We need the lever that turns a steering gearmotor's rotation into push and pull on two tie rods. It works under an outdoor robot, in spray. Forty a year.

Datum: the gearmotor's output axis, y forward.
- **Shaft:** Ø20, pointing down, with a 24 mm shoulder above, a 6 × 6 × 14 key and an M8 thread in its end. Seat length is 14.5 mm; a washer clamps the lever from below.
- **Tie rods:** ball ends with 10 mm bore, 22 mm wide, hung under the lever at x ±22, y −66. Their M10 bolts come from below.
- **Travel:** ±19° driven. At about ±20.5° the lever must meet fixed stops 56.7 mm from the middle, at y −53 to −45.

The clutch slips at 40 N·m. A kerb blow can put 1.9 kN into one tie rod and 2 kN onto a stop.

The M10 bolts need real thread and the key needs wall, so I use 15 mm S235 plate. It is laser cut, then reamed, tapped and keyed, and zinc plated. The washer clamps it against the shoulder, as it is 0.5 mm longer than the shaft's seat.

The key sets the limit. At 40 N·m its side carries 4,000 N over 2.5 × 14 mm, or 114 MPa, well under the steel's 235. About 8 mm of plate remains beyond the keyway.

Each ear is a 13 mm radius round its tapped hole, which leaves 8 mm of wall. At 20.5° the outer ear reaches 22 cos 20.5° + 66 sin 20.5° + 13 = 56.7 mm and meets its stop. It touches along a narrow line at the stop's rear edge, so denting is to be tested. At the 44 mm waist the tie rod's pull gives about 15 MPa.

The part in FreeCAD (millimetres):

```python
"""Crank."""

import math
import FreeCAD as App
import Part
from FreeCAD import Vector


def tan(degrees):
    return math.tan(math.radians(degrees))


def symmetric(half):
    """A closed outline from its right half."""
    return [*half, *((-p[0], *p[1:]) for p in half[::-1] if p[0])]


def outline(corners):
    """A face through rounded corners (x, y, radius)."""
    points = [Vector(x, y, 0) for x, y, _ in corners]
    arcs = []
    for i, (x, y, radius) in enumerate(corners):
        corner = points[i]
        before = (points[i - 1] - corner).normalize()
        after = (points[(i + 1) % len(points)] - corner).normalize()
        half = before.getAngle(after) / 2
        reach = radius / math.tan(half)
        middle = corner + (before + after).normalize() * (radius / math.sin(half) - radius)
        arcs.append((corner + before * reach, middle, corner + after * reach))
    edges = []
    for i, (start, middle, end) in enumerate(arcs):
        edges.append(Part.Arc(start, middle, end).toShape())
        edges.append(Part.LineSegment(end, arcs[(i + 1) % len(arcs)][0]).toShape())
    return Part.Face(Part.Wire(edges))


STEER_BACK = 66
CRANK_X = 22
CRANK_T = 15
STEER = 19
STOP_ANGLE = STEER + 1.5
CRANK_EAR = 13
CRANK_BORE = 20
CRANK_KEY = (6, 12.8)
CRANK_TAP = 10


def crank_flat():
    corner, back, flank = CRANK_X + CRANK_EAR * tan(45 + STOP_ANGLE / 2), -STEER_BACK - CRANK_EAR, 50
    return outline(symmetric([(corner, back, CRANK_EAR), (corner - flank * tan(STOP_ANGLE), back + flank, 30), (20, 21, 17)]))


part = crank_flat().extrude(Vector(0, 0, CRANK_T))
for x in (CRANK_X, -CRANK_X):
    part = part.cut(Part.makeCylinder(CRANK_TAP / 2, CRANK_T, Vector(x, -STEER_BACK, 0)))
part = part.cut(Part.makeCylinder(CRANK_BORE / 2, CRANK_T))
part = part.cut(Part.makeBox(CRANK_KEY[1], CRANK_KEY[0], CRANK_T, Vector(0, -CRANK_KEY[0] / 2, 0)))

result = part.removeSplitter()
Part.show(result)
```
